- Long lid on the outer side of a robot's upper arm, over its cables and plugs. The arm swings at up to 240°/s.
- Datum: shoulder axis, and the flat seam on the arm's casting.
- Seam outline: radius 76.4 about the shoulder axis and 65.9 about the elbow axis, 270 further up, joined by slightly hollow sides.
- M3 threads (across, up): (0, −70.5), (±61.5, 80), (±57, 200), (0, 330).
- Beneath it a Ø12 cable bundle rises 14 above the seam at (−56, 18) and 8 at (−43, 240). Plug pairs lie at 149 up, their middles as much as 9 above the seam.
- Removed to join plugs and to reach the screws of both joints.
- Indoors, IP40; 1,000 a year.

The lid is 412 mm long and up to 153 wide, carries only its own weight, and follows a curved outline. Injection moulded ABS does all that without paint. The skin is 3 mm, since a span this wide has no ribs.

The back is one shallow arc along the arm: 14 mm above the seam at the shoulder end, about 24 over the plugs and 10 at the elbow end. Beside the shoulder, where the bundle rises 14 mm, there are about 19 inside.

The sides lean in by 1 mm in 8, so the deep tray leaves its mould easily, and the outer edge is rounded at 9 mm. At the seam the lid is flush with the casting.

Six M3 screws sit in wells, with Ø10 bosses that reach down to the seam. The gate lies in the side wall near the shoulder.

The part in CadQuery (millimetres):

```python
"""Arm cover. It is shaped with y outward and z up the arm from the shoulder axis, the seam at y = 128.
The finished part is turned: the shoulder axis meets the seam at the origin, z points outward, and up the arm is -y."""

import math
import cadquery as cq

ARM_L = 270
WIDE_SKIN = 3
ARM_ROWS = [(78, 73, 63, 560), (104, 75.1, 64.8, 900), (130, 76.5, 66, 1150)]
ARM_FACE = 128
ARM_CROWN = [(141, -85), (152, 70), (137, 345)]  # (y, z) along the back of the cover
ARM_SCREWS = [(0, -70.5), (-61.5, 80), (61.5, 80), (-57, 200), (57, 200), (0, 330)]


def side(y):
    """The plane at y, on which a point is (x, z)."""
    return cq.Workplane("XZ", origin=(0, y, 0))


def waisted(plane, r0, r1, waist, inset=0):
    """The upper arm's outline: two circles, joined by hollow arcs."""
    r0, r1, waist = r0 - inset, r1 - inset, waist + inset
    z = ((r0 + waist) ** 2 - (r1 + waist) ** 2 + ARM_L ** 2) / (2 * ARM_L)
    x = math.sqrt((r0 + waist) ** 2 - z ** 2)
    x0, z0 = x * r0 / (r0 + waist), z * r0 / (r0 + waist)
    x1, z1 = x * r1 / (r1 + waist), ARM_L + (z - ARM_L) * r1 / (r1 + waist)
    return (
        plane.moveTo(-x0, z0)
        .threePointArc((0, -r0), (x0, z0))
        .threePointArc((x - waist, z), (x1, z1))
        .threePointArc((0, ARM_L + r1), (-x1, z1))
        .threePointArc((waist - x, z), (-x0, z0))
        .close()
        .val()
    )


def column(rows, x=0, y=0):
    """A round body along z through rows (z, radius)."""
    return (
        cq.Workplane("XZ")
        .polyline([(0, rows[0][0]), *[(r, z) for z, r in rows], (0, rows[-1][0])])
        .close()
        .revolve(360, (0, 0, 0), (0, 1, 0))
        .rotate((0, 0, 0), (0, 0, 1), 180)
        .translate((x, y, 0))
    )


WELL_D, WELL_HOLE, WELL_FLOOR, BOSS_D = 6.4, 3.6, 2.5, 10


def with_wells(outside, room, screws):
    """Sinks a well for each screw head into the outside, and leaves a boss for it in the room."""
    for x, y, z in screws:
        outside = outside.cut(column([(z - 1, WELL_HOLE / 2), (z + WELL_FLOOR, WELL_HOLE / 2), (z + WELL_FLOOR, WELL_D / 2), (50, WELL_D / 2 + 1)], x, y))
        room = room.cut(column([(z, BOSS_D / 2), (50, BOSS_D / 2 + 1)], x, y))
    return outside, room


ARM_COVER_SCREWS = [(x, -z, 0) for x, z in ARM_SCREWS]


def arm_cover_form():
    def tray(inset):
        crown = [(y - inset, z) for y, z in ARM_CROWN]
        outlines = [waisted(side(ARM_FACE + h), *ARM_ROWS[-1][1:], inset + 0.1 + h / 8) for h in (-inset / 2, 30)]
        under_crown = (
            cq.Workplane("YZ")
            .moveTo(*crown[0])
            .threePointArc(crown[1], crown[2])
            .lineTo(100, crown[2][1])
            .lineTo(100, crown[0][1])
            .close()
            .extrude(100, both=True)
        )
        return (
            cq.Workplane(obj=cq.Solid.makeLoft(outlines))
            .intersect(under_crown)
            .faces(">Y")
            .edges()
            .fillet(9 - inset)
            .translate((0, -ARM_FACE, 0))
            .rotate((0, 0, 0), (1, 0, 0), 90)
        )

    return with_wells(tray(0), tray(WIDE_SKIN), ARM_COVER_SCREWS)


form = arm_cover_form()

result = form[0].cut(form[1])
```
